A 12 mm trapezoidal lift screw stands upright through a 19 mm hole in a 10 mm acrylic disc, and its top end is otherwise free. This part sits in the hole and keeps the screw from swaying. The disc is guided by two columns of its own, slides up and down along the screw, and must not be forced sideways by it. The screw turns at up to 300 rpm.

At the top of the travel this part comes up against a 15 mm steel washer on the screw's end, which stops the disc, with up to about 170 N. Its landing face has to be 5 mm above the disc. Indoor use, no oil wanted over a patient, two a year.

It rubs on a turning steel thread and has to run dry, so it is acetal, turned, grooved and bored in one chucking.

The bore is 12.8 mm. With 0.8 mm of play it catches a swaying screw but leaves the guiding to the columns. Its lower mouth is widened so that it finds the screw when the disc is lowered over it.

A flange 23 mm across and 5 mm high rests on the disc and is the landing face. The washer covers a ring from 12.8 to 15 mm, which is 48 mm², so 170 N gives 3.5 MPa. Under the flange, outside the hole's broken edge, the load spreads over 114 mm² of acrylic, at 1.5 MPa.

The body is 18.9 mm and drops into the hole by hand. A standard 19 mm circlip below the disc keeps it in, with at least 0.5 mm of end play so that the acrylic is never squeezed. Cast acrylic sold as 10 mm can measure up to 11.4 mm, and with a groove set for 10 mm the circlip would then miss it by 0.8 mm. So the groove begins 11.9 mm below the flange, which leaves 0.5 mm of play with the thickest disc and 1.9 mm with one of 10 mm. The larger play does no harm: the part rests on the disc by its own weight, and the washer only presses it down.

The part in CadQuery (millimetres):

```python
"""Screw bush."""

import cadquery as cq

lead_in = 0.3
lift_d = 12
disc_t = 10
bush_d, bush_flange_d, bush_flange_t, bush_play, bush_tail = 19, 23, 5, 1.9, 5.4  # cast acrylic can be 1.4 thicker, which leaves a play of 0.5
groove_d = 18
groove_w = 1.3


def spun(profile):
    """A solid of revolution about z from its (radius, z) corners."""
    return cq.Workplane("XZ").polyline(profile).close().revolve(360, (0, 0, 0), (0, 1, 0))


r, fit, groove, end = lift_d / 2 + 0.4, bush_d / 2 - 0.05, -disc_t - bush_play, -disc_t - bush_tail

result = spun([
    (r + 1, end), (fit - lead_in, end), (fit, end + 1),
    (fit, groove - groove_w), (groove_d / 2, groove - groove_w), (groove_d / 2, groove), (fit, groove),
    (fit, 0), (bush_flange_d / 2, 0),
    (bush_flange_d / 2, bush_flange_t - 0.5), (bush_flange_d / 2 - 0.5, bush_flange_t),
    (r, bush_flange_t), (r, end + 1),
])
```
